Each main blade of a model helicopter hangs on one bolt, which would crush the blade's root if it bore on it directly. A bush is to line the hole.

- Bolt: M4, with a plain 4 mm shank through the root.
- Root: 12 mm thick in all, made of beech 6.9 mm thick between two glass-filled nylon cuffs of about 2.55 mm each. Its hole will be bored to suit the bush, which is bonded in with epoxy.
- Pull along the blade: 1,300 N at 2,000 rpm. The nylon must be able to carry it alone at under 45 MPa.
- The bolt draws the grip's two cheeks against the root. Friction there holds the blade's angle, so the cheeks must reach the root, not the bush.

4,000 a year.

The nylon's limit sets the diameter. The two cuffs offer 5.1 mm of length. Directly on the 4 mm bolt they would see 1,300 / (4 × 5.1) = 64 MPa. A 7 mm bush, ending just short of the root's faces, bears on 4.7 mm of them: 1,300 / (7 × 4.7) = 40 MPa, with the beech still to help. I take 7 mm, which needs a 7.1 mm hole to leave a 0.05 mm film of epoxy all round.

The bore is 4.1 mm, an easy fit on the bolt's shank. That leaves a wall of 1.45 mm.

Length matters as much. If the bush were as long as the root is thick, the grip's cheeks might clamp the bush and leave the blade loose. At 11.6 mm it stops 0.2 mm short of each face, so the bolt always squeezes the root.

Brass machines easily, doesn't rust in damp wood and takes the bolt without seizing. The piece is a plain tube, turned and parted off from bar.

The part in OpenSCAD (millimetres):

```openscad
// Blade bush.

$fn = 96;

eps = 0.01;

bond = 0.05;
blade_hole = 7.1;
grip_gap = 12;
grip_bolt = 4;

// spreads the bolt's pull over the wood and both cuffs
bush_bore = grip_bolt + 0.1;
bush_d = blade_hole - 2 * bond;
bush_length = grip_gap - 0.4;

module tube(bore, d, length) {
    difference() {
        cylinder(d = d, h = length);
        translate([0, 0, -eps])
            cylinder(d = bore, h = length + 2 * eps);
    }
}

tube(bush_bore, bush_d, bush_length);
```
